Four upright posts tie a drone's lower pod to its cage ribs, which end in the landing feet. Radii are from the drone's axis, heights from the ground.

- Pod frame: rests on the post's top at 95 mm; an M2.5 screw enters from above at 54.5 mm radius.
- Rib: two forks 6 mm wide, with cross holes for M2.5 screws at radius 64.5, height 74, and radius 65.5, height 6. The forks are open to 69 mm radius.
- Pod sleeve: a channel 6.2 mm wide, its floor at 58.2 mm radius; an M2 screw comes through it at height 27.5. The floor is open toward the upper fork from height 70.2 to 77.8.
- A lead of up to 2.5 mm passes outward at height 79.5.
- The battery tray below rises to height 3 as it is pushed in.
- Load: the laden drone's weight on one foot, 44 N upward at the lower fork, and more in a hard landing.
- 400 a year.

All the joints lie in one upright plane, so the post is a flat profile 5.8 mm thick, which leaves 0.1 mm each side in the forks. Two lugs reach out to the cross screws, which thread straight into them. The fillets above and below the upper lug have a radius of 0.8 mm, which ends them 0.2 mm inside the sleeve's opening. At 1.6 mm, as on the lower lug, they would reach 0.6 mm past the opening, and foul its edges by 0.12 mm. The smaller fillets need a 1.5 mm cutter.

The top is 6.7 mm deep. The end screw at 54.5 mm radius needs this: its thread reaches in to 53.25 mm, and the slimmer lower part starts at 53.5. Below height 58 the post is 4.7 mm deep, to save mass.

The weakest section is at the M2 hole, where 3.8 x 4.7 mm remain. With 44 N at the lower lug, 9.65 mm from the post's middle, bending and compression add to about 33 MPa. 6061 yields at some eight times that, which leaves room for hard landings.

A 3 mm hole takes the lead in its grommet. All four posts have it, so they are interchangeable. The profile is milled, and the edge holes are drilled afterwards.

The model, in CadQuery:

```python
"""Lower post. It lies flat: x is the radius from the drone's axis, y the height from the ground."""

import cadquery as cq

PITCH = {2: 0.4, 2.5: 0.45, 3: 0.5}  # coarse
CORNER = 1.6  # of milled inside corners


def core_of(d, depth):
    """Diameter and depth of a blind thread's tap drill."""
    return round((d - PITCH[d]) * 20) / 20, depth + 3 * PITCH[d]


def plate(rows, thickness):
    """A flat plate, midway about XY, through corners (x, y) or (x, y, radius)."""
    body = (
        cq.Workplane("XY")
        .workplane(offset=-thickness / 2)
        .polyline([row[:2] for row in rows])
        .close()
        .extrude(thickness)
    )
    for x, y, *radius in rows:
        if radius:
            corner = cq.selectors.NearestToPointSelector((x, y, 0))
            body = body.edges("|Z").edges(corner).fillet(radius[0])
    return body


MID, HALF = 179, 46  # the height midway between the rotors, and from there to each
LOWER_LUG = (64.5, 74)
FOOT_LUG = (65.5, 6)
FRAME_Z, FRAME_T = 35, 3
FRAME_TOP = FRAME_Z + FRAME_T
POST_T, POST_IN, POST_OUT, POST_SCREW_R = 5.8, 51.5, 58.2, 54.5
LOWER_SLEEVE_SCREWS = (27.5,)
LUG_HALF, LUG_TIP = 2.8, 3
LUG_CORNER = 0.8  # beside the upper lug, so that the fillets end inside the sleeve's opening
LOWER_POST_Z = (3, MID - HALF - FRAME_TOP)
LOWER_LEAD_Z = 79.5
POST_HOLE = 3


def lug_rows(lug, corner=CORNER):
    r, z = lug
    return [
        (POST_OUT, z - LUG_HALF, corner),
        (r + LUG_TIP, z - LUG_HALF, 1.5),
        (r + LUG_TIP, z + LUG_HALF, 1.5),
        (POST_OUT, z + LUG_HALF, corner),
    ]


def post_holes(lugs, end, d, depth, screws, lead):
    """The holes as solids: through the lugs, blind into the end, and through the edge."""
    through = cq.Workplane("XY").pushPoints(lugs).circle(2.5 / 2).extrude(POST_T / 2, both=True)

    mouth = cq.Workplane("XZ", origin=(POST_SCREW_R, end, 0))
    core_d, core_depth = core_of(d, depth)
    thread = mouth.circle(d / 2).extrude(depth)
    core = mouth.circle(core_d / 2).extrude(core_depth)

    edge = cq.Workplane("YZ", origin=(POST_IN, 0, 0))
    tapped = edge.pushPoints([(z, 0) for z in screws]).circle(2 / 2).extrude(POST_OUT - POST_IN)
    plain = edge.pushPoints([(lead, 0)]).circle(POST_HOLE / 2).extrude(POST_OUT - POST_IN)
    return through, thread, core, tapped, plain


POST_WAIST = POST_IN + 2  # below the end screw
LOWER_POST = [
    (POST_WAIST, LOWER_POST_Z[0]),
    (FOOT_LUG[0] + LUG_TIP, LOWER_POST_Z[0], 1.5),
    *lug_rows(FOOT_LUG)[2:],
    *lug_rows(LOWER_LUG, corner=LUG_CORNER),
    (POST_OUT, LOWER_POST_Z[1]),
    (POST_IN, LOWER_POST_Z[1]),
    (POST_IN, LOWER_LUG[1] - 6),
    (POST_WAIST, LOWER_LUG[1] - 16, 10),
]
LOWER_POST_HOLES = post_holes([LOWER_LUG, FOOT_LUG], LOWER_POST_Z[1], 2.5, 5.8, LOWER_SLEEVE_SCREWS, LOWER_LEAD_Z)

post = plate(LOWER_POST, POST_T)
for hole in LOWER_POST_HOLES:
    post = post.cut(hole)

result = post
```
